Racks roll up a folding ramp between upright steel guide blades. This part holds one blade on the ramp. Distances run down the ramp from its hinge line.

- Tread: 3 mm plate ending at 432 mm, with 6.6 mm holes at 44, 212 and 384 mm, all 40 mm from the guiding face. Screws come from below.
- Blade: 3 mm sheet, set back 1 mm from the guiding face. It runs straight to 418 mm, then flares 22° away from the wheels to 527 mm, and needs support along its whole length.
- Open, the tread slopes down at 8.9° and its tip lies on the floor. Nothing may strike the floor beyond it.
- Side room: 88 mm from the guiding face.
- A wheel may push 330 N sideways, 40 mm above the tread.
- 160 a year; indoors.

The blade needs a base that the screws can grip from below, so the foot is 6 mm S235 with three M6 threads through it. Laser cutting, one bend and tapping make it without special tooling.

It is 58 mm wide. A push of 330 N at 40 mm height tips it about its far edge, 18 mm beyond the screws, and asks 330 x 40 / 18 = 733 N of them, little for M6.

Past the tread's end, a straight foot would run about 14 mm into the floor at 530 mm. I bend its point up by 15° from 424 mm. Less the ramp's 8.9°, it rises at 6.1°, and its tip clears the floor by about 14 mm.

The point is cut away along the blade's 22° flare, from 58 mm wide to 15, so no edge is left standing in the wheels' way.

The part in FreeCAD (millimetres):

```python
"""Guide foot right. Lies on the tread; its point is bent clear of the floor, and follows the flare of the blade.

z runs down the ramp from the hinge line, y from the guiding face away from the wheels. Up is -x; the foot lies on the tread with its face x = 3.
"""

from math import cos, radians, sin, tan
import FreeCAD as App
import Part
from FreeCAD import Vector

GUIDE_T = 6
GUIDE_W = 58
GUIDE_Z, FLARE, GUIDE_LEAN, GUIDE_SCREWS = (28, 424, 530), 22, 15, (44, 212, 384)
X, Y, Z = Vector(1, 0, 0), Vector(0, 1, 0), Vector(0, 0, 1)


def leaning(angle, toward, upright=Z):
    return upright * cos(radians(angle)) + toward * sin(radians(angle))


def folded(low, bend, tip, lean, t, r):
    """The section of sheet that is bent at the points of its middle line, with inside radius r."""
    middle = r + t / 2
    center = bend - X * middle - Z * (middle * tan(radians(lean / 2)))
    half, normal = leaning(lean / 2, Z, X), leaning(lean, Z, X)
    a, b = low - X * (t / 2), low + X * (t / 2)
    c, d = tip + normal * (t / 2), tip - normal * (t / 2)
    outer = [center + v * (r + t) for v in (X, half, normal)]
    inner = [center + v * r for v in (normal, half, X)]
    return Part.Face(Part.Wire([
        Part.LineSegment(a, b).toShape(),
        Part.LineSegment(b, outer[0]).toShape(),
        Part.Arc(*outer).toShape(),
        Part.LineSegment(outer[2], c).toShape(),
        Part.LineSegment(c, d).toShape(),
        Part.LineSegment(d, inner[0]).toShape(),
        Part.Arc(*inner).toShape(),
        Part.LineSegment(inner[2], a).toShape(),
    ]))


GUIDE_BOLT = 40  # from the guiding face
HORN = GUIDE_Z[2] - GUIDE_Z[1]
FLARE_OUT, HORN_LIFT = HORN * tan(radians(FLARE)), HORN * tan(radians(GUIDE_LEAN))

low, bend, tip = GUIDE_Z
horn, length = leaning(GUIDE_LEAN, X * -1), HORN / cos(radians(GUIDE_LEAN))
normal = leaning(GUIDE_LEAN, Z, X)

section = folded(Vector(0, 0, low), Vector(0, 0, bend), Vector(-HORN_LIFT, 0, tip), GUIDE_LEAN, GUIDE_T, GUIDE_T)
p = section.extrude(Y * GUIDE_W)

start = Vector(0, 0, bend) - normal * GUIDE_T
corners = [start + Y * y + horn * z for y, z in [(0, 10), (FLARE_OUT, length), (0, length)]]
flare = Part.Face(Part.makePolygon([*corners, corners[0]])).extrude(normal * (2 * GUIDE_T))
p = p.cut(flare)

for z in GUIDE_SCREWS:
    p = p.cut(Part.makeCylinder(3, GUIDE_T, Vector(-GUIDE_T / 2, GUIDE_BOLT, z), X))

result = p.removeSplitter()
Part.show(result)
```
